We need the output shaft of a pneumatic swivel that turns 90° to and fro, up to three cycles a second.

Measure from the body's middle plane, plus toward the rear. Two 10 x 22 x 6 bearings fill 24 to 30 on each side; their outer rings are held from moving outward, and they must locate the shaft both ways. Dust lips run on it from 31.5 to 32.2. The body ends at ±33. Between -22 and +22 a plastic vane hub, 20 mm outside, is moulded on and must neither turn nor creep along.

In front, a customer's lever up to 24 wide fits a 10 mm shaft with a DIN 6885 key 4 x 4 x 16. At the rear a part 8 thick fits an 8 mm square. The key must line up with the vane's blade.

Loads: 6.7 N m reversing, 1,220 N sideways from the air, spread over the hub, 60 N across at the key, 40 N along. Total length up to 125. Yearly need: 20,000.

Torque, two bearing seats and a moulded hub all meet on one axis, so I turn it from C45 and grind both ends between centres. Nickel guards it against rust.

Collars of 12 mm at ±23.98 stop the inner rings and leave 0.04 mm of float. The journals are 10.004 for a light press; beyond them the shaft drops to 9.99, so bearings and lever slide on.

Under the hub it grows to 15 mm, with six round flutes down to 12.2, three cut from each side. The torque there is only 6,700 / 6.8 = 985 N over all flutes. A groove 3 wide round the middle locks the hub lengthwise. Sideways load bends the 12.2 root to about 54 MPa.

The keyway, 2.5 deep, leaves a 7.5 mm circle, which sees 81 MPa of shear at 6.7 N m. The shaft ends 27.2 mm beyond the front of the body, enough for the lever, and the square is 9 long. Overall it measures 110.2.

The model, in FreeCAD:

```python
"""Shaft."""

import FreeCAD as App
import Part
from FreeCAD import Vector
from math import cos, radians, sin, tan

top_angle = 90
floor_z = 22.5
lead_in = 0.3
bearing_w = 6
bearing_z = 24
overall_l = 110.2
shaft_d = 10  # over the nickel
journal_tight = 0.004  # k5 in the bearings
end_play = 0.01  # g7 beyond them
rear_end = 50
front_end = rear_end - overall_l
end_chamfer = 0.3
square_af = 8
square_l = 9
square_chamfer = 0.6
square_face_d = 7.8
centre_d, centre_sink_d = 2.5, 5.3  # 60 degree centre holes, for turning and grinding
centre_depth = 3.5
end_thread = 3
end_thread_l = 9
end_drill_l = 11
key_w, key_l = 4, 16  # parallel key DIN 6885 A 4 x 4 x 16
keyway_depth = 2.5
keyway_tight = 0.02  # P9
key_z = front_end + 3 + key_l / 2
end_float = 0.04  # the bearings' width tolerance can only add to it
collar_d = 12
collar_z = bearing_z - end_float / 2
spline_teeth, spline_d, spline_root, flute_d = 6, 15, 12.2, 6
lock_groove_w, lock_groove_d = 3, 12.4
heel_gap = 0.5
shaft_r = shaft_d / 2
shoulder_z = bearing_z + bearing_w
core_z = floor_z - heel_gap
flute_angles = [top_angle + 360 / spline_teeth * k for k in (-1, 0, 1)]
X, Y, Z = Vector(1, 0, 0), Vector(0, 1, 0), Vector(0, 0, 1)


def polar(r, angle):
    return r * cos(radians(angle)), r * sin(radians(angle))


def shaft_shoulder():
    """From a journal over the bearing's collar up to the spline, as (radius, z)."""
    return [(collar_d / 2, collar_z), (collar_d / 2, core_z), (spline_d / 2, core_z)]


end_r, journal_r = (shaft_d - end_play) / 2, (shaft_d + journal_tight) / 2
seat = [(end_r, shoulder_z + lead_in), (journal_r, shoulder_z), (journal_r, collar_z), *shaft_shoulder()]
lock_groove = [
    (spline_d / 2, -lock_groove_w / 2), (lock_groove_d / 2, -lock_groove_w / 2),
    (lock_groove_d / 2, lock_groove_w / 2), (spline_d / 2, lock_groove_w / 2),
]
profile = [
    (0, front_end), (end_r - end_chamfer, front_end), (end_r, front_end + end_chamfer),
    *[(r, -z) for r, z in seat], *lock_groove, *seat[::-1],
    (end_r, rear_end - square_chamfer), (square_face_d / 2, rear_end), (0, rear_end),
    (0, front_end),
]
outline = Part.makePolygon([Vector(r, 0, z) for r, z in profile])
shaft = Part.Face(outline).revolve(Vector(), Z, 360)

# Spline
flute_r = flute_d / 2
for angle in flute_angles:
    x, y = polar((spline_root + flute_d) / 2, angle)
    left, right = Vector(x - flute_r, y, -bearing_z), Vector(x + flute_r, y, -bearing_z)
    root = Part.Arc(left, Vector(x, y - flute_r, -bearing_z), right).toShape()
    sides = Part.makePolygon([right, right + Y * spline_d, left + Y * spline_d, left])
    flute = Part.Face(Part.Wire([root, sides])).extrude(Z * (2 * bearing_z))
    shaft = shaft.cut(flute).cut(flute.mirror(Vector(), Y))

# Square for a sensor or stop lever
square_base = Vector(0, 0, rear_end - square_l)
square = Part.makeBox(square_af, square_af, square_l, square_base - (X + Y) * (square_af / 2))
square = square.rotated(Vector(), Z, 45)
shaft = shaft.cut(Part.makeCylinder(shaft_d, square_l, square_base).cut(square))

# Keyway to DIN 6885
key_r = (key_w - keyway_tight) / 2
low = Vector(0, -shaft_r, key_z - key_l / 2 + key_r)
high = Vector(0, -shaft_r, key_z + key_l / 2 - key_r)
slot = Part.Wire([
    Part.Arc(low - X * key_r, low - Z * key_r, low + X * key_r).toShape(),
    Part.LineSegment(low + X * key_r, high + X * key_r).toShape(),
    Part.Arc(high + X * key_r, high + Z * key_r, high - X * key_r).toShape(),
    Part.LineSegment(high - X * key_r, low - X * key_r).toShape(),
])
shaft = shaft.cut(Part.Face(slot).extrude(Y * keyway_depth))

# Centre holes, the front one tapped M3
sink_r = centre_sink_d / 2
sink_h = sink_r / tan(radians(30))
rear, front = Vector(0, 0, rear_end), Vector(0, 0, front_end)
for hole in (
    Part.makeCylinder(centre_d / 2, centre_depth, rear, -Z),
    Part.makeCone(centre_d / 2, 0, centre_d / 2 / tan(radians(59)), rear - Z * centre_depth, -Z),
    Part.makeCone(sink_r, 0, sink_h, rear, -Z),
    Part.makeCylinder(end_thread / 2, end_thread_l, front),
    Part.makeCone(sink_r, 0, sink_h, front, Z),
    Part.makeCylinder(centre_d / 2, end_drill_l, front),
):
    shaft = shaft.cut(hole)

result = shaft.removeSplitter()
Part.show(result)
```
